Under its lowest deck a quadcopter carries a 12 g camera that looks at the floor, tipped 10° forward to see what it is approaching. The camera's 35 mm square board stands on four tapped M2 spacers on a 28 mm square and takes screws from behind with heads 2 mm high, while the deck, 1.5 mm thick, has two holes for 2.2 x 6.5 mm tapping screws 22 mm apart across the aircraft. One is needed for each of five aircraft a year.

The tilt is built into the part, so no angle needs setting: a 35 mm square frame, 2 mm thick, lies at 10° under two upright posts. The posts also fit the deck turned half round, which would tip the camera backward, so the frame's higher edge must face the front. In printed PA12 the sloping frame and the posts come out as one piece.

The frame hangs 9.5 mm below the deck at its middle. Its higher screws rise about 2.4 mm with the tilt, and with frame and head added, some 3 mm still remains under the deck. The camera is therefore screwed on first, and the whole goes up afterwards.

The posts are 5.6 mm thick with 1.8 mm pilot holes. The tapping screws pass 1.5 mm of deck and bite 5 mm, plenty for 12 g. A 16 x 22 mm opening behind the board saves material and leaves solid frame under the posts, which stand 11 mm either side of the middle.

The part in CadQuery (millimetres):

```python
"""Down camera bracket. Hangs under the lowest deck, whose underside is at z = 0, and tips its camera forward, toward -y"""

import cadquery as cq

M2_CLEAR = 2.4
TAPPING_PILOT = 1.8
CAMERA_SIDE = 35
CAMERA_HOLES = 28
BRACKET_T = 2
DOWN_CAMERA_DROP = 9.5
DOWN_CAMERA_TILT = 10
DOWN_CAMERA_POSTS = 22


def camera_frame():
    window = cq.Workplane("XY").rect(16, 22).extrude(-BRACKET_T).edges("|Z").fillet(4)
    holes = (
        cq.Workplane("XY")
        .rarray(CAMERA_HOLES, CAMERA_HOLES, 2, 2)
        .circle(M2_CLEAR / 2)
        .extrude(-BRACKET_T)
    )
    return (
        cq.Workplane("XY")
        .rect(CAMERA_SIDE, CAMERA_SIDE)
        .extrude(-BRACKET_T)
        .edges("|Z")
        .fillet(3)
        .cut(window)
        .cut(holes)
    )


frame = (
    camera_frame()
    .rotate((0, 0, 0), (1, 0, 0), 180 - DOWN_CAMERA_TILT)
    .translate((0, 0, -DOWN_CAMERA_DROP))
)

posts = [(-DOWN_CAMERA_POSTS / 2, 0), (DOWN_CAMERA_POSTS / 2, 0)]

bracket = (
    cq.Workplane("XY")
    .pushPoints(posts)
    .circle(2.8)
    .extrude(-(DOWN_CAMERA_DROP - 1))
    .union(frame)
)
pilots = (
    cq.Workplane("XY")
    .pushPoints(posts)
    .circle(TAPPING_PILOT / 2)
    .extrude(-2 * DOWN_CAMERA_DROP)
)

result = bracket.cut(pilots)
```
